A quartz clock, 56 × 56 × 16 mm with 6 mm corners, must be held on the back of a parking disc and stay exchangeable. Measured from the dial's axis and the disc's back surface, the clock's front stands 2.5 mm up; its 8 mm collar reaches 1 mm lower, with a 7 mm turning hub in front of it. Its case offers a free edge 13 mm behind the front: all along the bottom, where a cell lies 1.8 mm inside, and for 18 mm mid-top, 1.5 mm wide. Bosses 4.4 mm across, for 2 × 6 screws, stand 0.5 mm proud 42.5 mm above and below the axis. The surface has a 74 mm opening, with slots 5 mm wide to the upper boss and 16.4 mm past the lower, where a knob sweeps from 53 mm down. A 72 mm dial lies 2.3 mm below the surface, with studs out to radius 16.5; a 10 N finger may push it back. 100,000 yearly; 70 °C.

Snap hooks make the clock quick to fit and to exchange, so the piece is an ABS injection moulding: an 80 mm disc, 1.5 mm thick, with an ear and a tab that reach the bosses and cover the slots round them. The tab ends 51 mm down, short of the knob.

A low fence surrounds the clock with 0.2 mm of gap. Seven rests, 1 mm high, set its height, and a bead above each is 0.05 mm tight to take up side play.

One hook 10 mm wide holds the top edge, and two of 6 mm the bottom. Each overlaps the case by 0.8 mm. With 1.75 mm at the root and about 11 mm free above the gusset, the strain on entry is 1.5 × 1.75 × 0.8 / 11² = 1.7%. The barbs slope 20° and draw the clock on to its rests. A window under each barb lets the mould's steel through, which saves slides.

Underneath, a 48 mm ring, 1.7 mm high, stops a pushed dial after 0.6 mm, outside its studs.

The model, in CadQuery:

```python
"""Carrier."""

from math import radians, tan
import cadquery as cq

RIM_EDGE_R = 0.5
WALL, RIB = 1.5, 1.2  # disc, ear and tab; guard ring
RIB_DRAFT = 0.6
ROOT_R = 0.3  # where the fence and the guard ring meet the disc
RECESS_W, RECESS_TOP, RECESS_END = 16.4, 6, 17  # the knob's recess: width, start below the lower boss, length
SCREW_R = 42.5  # from the dial's axis
SEAT_D, SEAT_DEPTH, CLEAR_D = 4.6, 0.5, 2.4  # the bosses enter seats under the carrier
MOVE_W = 56
MOVE_H = 56
CASE_H = 13
REST_H, REST_L = 1, 4  # ribs that the movement rests on
CARRIER_D, EAR_W, TAB_W, TAB_L, CARRIER_EDGE_R = 80, 7.4, 37, 51, 0.4
FENCE_T, FENCE_H, FENCE_R, FENCE_GAP = 1, 2.5, 5, 0.2
RESTS = [(180, 0)] + [(turn, offset) for turn in (0, 90, 270) for offset in (-18, 18)]  # turned about the axis, offset
CRUSH = 0.05  # a bead on the fence grips the movement above each rest
JOG_W, JOG_OUT = 16, 1.2  # the fence steps out at each lower hook
HOOK_Y = MOVE_H / 2 + FENCE_GAP
HOOKS = [(0, 0, 10), (180, -14, 6), (180, 14, 6)]  # turned about the axis, offset, width
HOOK_T, HOOK_H, BARB, BARB_LAND, HOOK_TOP = 1.6, 17, 1, 0.5, 1.3
BARB_SLOPE, HOOK_SPRUNG = 20, 0.15  # the sloped barbs draw the movement on to its rests; the hooks are drawn unsprung
BARB_Z = REST_H + CASE_H - (FENCE_GAP + HOOK_SPRUNG) * tan(radians(BARB_SLOPE))
BARB_TIP_Z = BARB_Z + BARB * tan(radians(BARB_SLOPE))
HOOK_LEAN = BARB_Z * tan(radians(RIB_DRAFT))
HOOK_WINDOW, WINDOW_SIDE = 3, 3  # lets the mould's steel through under each barb
GUSSET_T, GUSSET_L, GUSSET_H = 1, 1.6, 3
SHAFT_HOLE_D = 10  # clears the movement's collar and the hub
GUARD_D, GUARD_H = 48, 1.7  # ring that backs the dial against a finger


def edges_within(reach, z):
    """Selects the edges that lie flat at this height, no further than this from the axis in x and y."""
    return cq.selectors.BoxSelector((-reach, -reach, z - 0.01), (reach, reach, z + 0.01), boundingbox=True)


def fence_place(turn, offset):
    """On the carrier's back, at the fence's inner face; +y points away from the movement."""
    return cq.Location((0, 0, 0), (0, 0, 1), turn) * cq.Location((offset, HOOK_Y, WALL))


def fence_block(grow):
    """The room inside the fence, grown on all sides."""
    jogs = (
        cq.Workplane("XY", origin=(0, 0, WALL))
        .pushPoints(lower_hooks)
        .rect(JOG_W + 2 * (grow - FENCE_T), 2 * (JOG_OUT + grow))
        .extrude(FENCE_H)
    )
    return (
        cq.Workplane("XY", origin=(0, 0, WALL))
        .rect(MOVE_W + 2 * (FENCE_GAP + grow), 2 * (HOOK_Y + grow))
        .extrude(FENCE_H)
        .edges("|Z")
        .fillet(FENCE_R - FENCE_T + grow)
        .union(jogs)
    )


def snap_hook(width):
    lean = HOOK_LEAN
    foot = width / 2 + lean
    top = foot - HOOK_H * tan(radians(RIB_DRAFT))
    sides = (
        cq.Workplane("XZ")
        .polyline([(-foot, 0), (foot, 0), (top, HOOK_H), (-top, HOOK_H)])
        .close()
        .extrude(2 * HOOK_T, both=True)
    )
    gusset = (
        cq.Workplane("YZ")
        .polyline([(HOOK_T, 0), (HOOK_T + 2 * lean + GUSSET_L, 0), (HOOK_T, GUSSET_H)])
        .close()
        .extrude(GUSSET_T / 2, both=True)
    )
    return (
        cq.Workplane("YZ")
        .polyline([(lean, 0), (HOOK_T + 2 * lean, 0), (HOOK_T, HOOK_H), (HOOK_T - HOOK_TOP, HOOK_H),
                   (-BARB, BARB_TIP_Z + BARB_LAND), (-BARB, BARB_TIP_Z), (0, BARB_Z)])
        .close()
        .extrude(width, both=True)
        .edges("|X and >Z")
        .fillet(RIM_EDGE_R)
        .intersect(sides)
        .union(gusset)
    )


lower_hooks = [(offset, -HOOK_Y) for turn, offset, _ in HOOKS if turn]

ear = cq.Workplane("XY").center(0, SCREW_R / 2).slot2D(SCREW_R + EAR_W, EAR_W, 90).extrude(WALL)
tab = (
    cq.Workplane("XY")
    .center(0, -TAB_L / 2)
    .rect(TAB_W, TAB_L)
    .extrude(WALL)
    .edges("|Z and <Y")
    .fillet(2 * CARRIER_EDGE_R)
)
recess = (
    cq.Workplane("XY")
    .center(0, -SCREW_R - RECESS_TOP - RECESS_END / 2)
    .rect(RECESS_W, RECESS_END)
    .extrude(WALL)
)
carrier = (
    cq.Workplane("XY")
    .circle(CARRIER_D / 2)
    .extrude(WALL)
    .union(ear)
    .union(tab)
    .faces(">Z")
    .edges()
    .fillet(CARRIER_EDGE_R)
    .cut(recess)
    .faces("<Z")
    .workplane(origin=(0, 0, 0))
    .pushPoints([(0, SCREW_R), (0, -SCREW_R)])
    .cboreHole(CLEAR_D, SEAT_D, SEAT_DEPTH)
)

# Fence round the movement
carrier = (
    carrier.union(fence_block(FENCE_T).cut(fence_block(0)))
    .edges(edges_within(HOOK_Y + FENCE_R, WALL))
    .fillet(ROOT_R)
)

# Rests and crush beads
bead = (
    cq.Workplane("XY")
    .center(0, FENCE_T / 2 - FENCE_GAP - CRUSH)
    .circle(FENCE_T / 2)
    .extrude(FENCE_H)
)
rest = cq.Workplane("XY").center(0, -REST_L / 2).rect(FENCE_T, REST_L).extrude(REST_H).union(bead)
for turn, offset in RESTS:
    carrier = carrier.union(cq.Workplane(obj=rest.val().moved(fence_place(turn, offset))))

# Hooks, each behind its window
for turn, offset, width in HOOKS:
    place = fence_place(turn, offset)
    window = (
        cq.Workplane("XY")
        .center(0, HOOK_LEAN - HOOK_WINDOW / 2)
        .rect(width + 2 * WINDOW_SIDE, HOOK_WINDOW)
        .extrude(FENCE_H, both=True)
    )
    carrier = carrier.cut(cq.Workplane(obj=window.val().moved(place)))
    carrier = carrier.union(cq.Workplane(obj=snap_hook(width).val().moved(place)))

# Guard ring over the dial
guard_lean = GUARD_H * tan(radians(RIB_DRAFT))
guard = (
    cq.Workplane("XZ")
    .polyline([(GUARD_D / 2 - RIB, 0), (GUARD_D / 2, 0),
               (GUARD_D / 2 - guard_lean, -GUARD_H), (GUARD_D / 2 - RIB + guard_lean, -GUARD_H)])
    .close()
    .revolve(360, (0, 0, 0), (0, 1, 0))
)
carrier = carrier.union(guard).edges(edges_within(GUARD_D / 2 + ROOT_R, 0)).fillet(ROOT_R)

# Shaft hole
carrier = carrier.cut(cq.Workplane("XY").circle(SHAFT_HOLE_D / 2).extrude(WALL))

result = carrier
```
